This member spans the long side of a robot's welded stand, between two corner legs whose facing sides are 1,640 mm apart.

Its neighbours:
- Legs: 180 mm square with 156 mm flats, welded to both ends.
- Deck: a 20 mm plate that rests on top, 1,082 mm above the floor. The plate's edge runs along the member's centreline and is welded there.
- Two bearers, 150 mm square, butt against its inner side 150 mm either side of mid-span, with their tops at deck level too.

The robot stands on the bearers. With the arm stretched over this side, they bring up to 20 kN down, shared equally. The opposite member lies 1,200 mm away, and any sag tilts a tool 3.15 m out. On one of the two, a rail's 60 mm square posts meet the underside, 475 mm either side of mid-span. The stand is painted. We build 400 of these a year.

Square tube suits a member that is welded on its ends, side and top. I take 150 × 150 × 6 mm in S235, sawn to 1,640 mm. It matches the bearers' depth, so its top and theirs carry the deck together.

Treated as simply supported, with 10 kN at 670 mm from each end, it bends under 6.7 kN m. Over 153 cm³ that is 44 MPa. It sags about 0.7 mm, and less with welded ends. Over the stand's 1,200 mm this moves the tool about 1.9 mm. A 100 × 100 × 6 tube would sag 2.7 mm and move it about 7 mm.

The corner radius is 12 mm, so the top has a 126 mm flat. The deck's edge falls in its middle, with room for a fillet weld. No holes are cut.

The part in build123d (millimetres):

```python
"""Long beam, drawn upright: z runs along its centreline from one sawn end, so mid-span is at z = 820."""

from build123d import *

DECK_HEIGHT = 1100  # floor to the base's mounting face
LEG_X = 910
LEG_Y = 600
LEG = 180
BEAM = 150
RAIL = 60
TUBE_WALL = 6
DECK = (1560, 1200, 20)
FOOT = (320, 15)
RAIL_Z = 260
DECK_SKIM = 2
DECK_UNDER = DECK_HEIGHT + DECK_SKIM - DECK[2]
BEAM_Z = DECK_UNDER - BEAM / 2
TUBES = {"leg": (LEG, TUBE_WALL, DECK_UNDER + 2 - FOOT[1]), "long beam": (BEAM, TUBE_WALL, 2 * LEG_X - LEG), "cross beam": (BEAM, TUBE_WALL, 2 * LEG_Y - LEG), "bearer": (BEAM, TUBE_WALL, 2 * LEG_Y - BEAM),
         "rail": (RAIL, 3, 2 * LEG_X - LEG), "rail post": (RAIL, 3, BEAM_Z - BEAM / 2 - RAIL_Z - RAIL / 2)}


def square_tube(size, wall, length):
    with BuildPart() as part:
        with BuildSketch():
            RectangleRounded(size, size, 2 * wall)
            RectangleRounded(size - 2 * wall, size - 2 * wall, wall, mode=Mode.SUBTRACT)
        extrude(amount=length)
    return part.part


result = square_tube(*TUBES['long beam'])
```
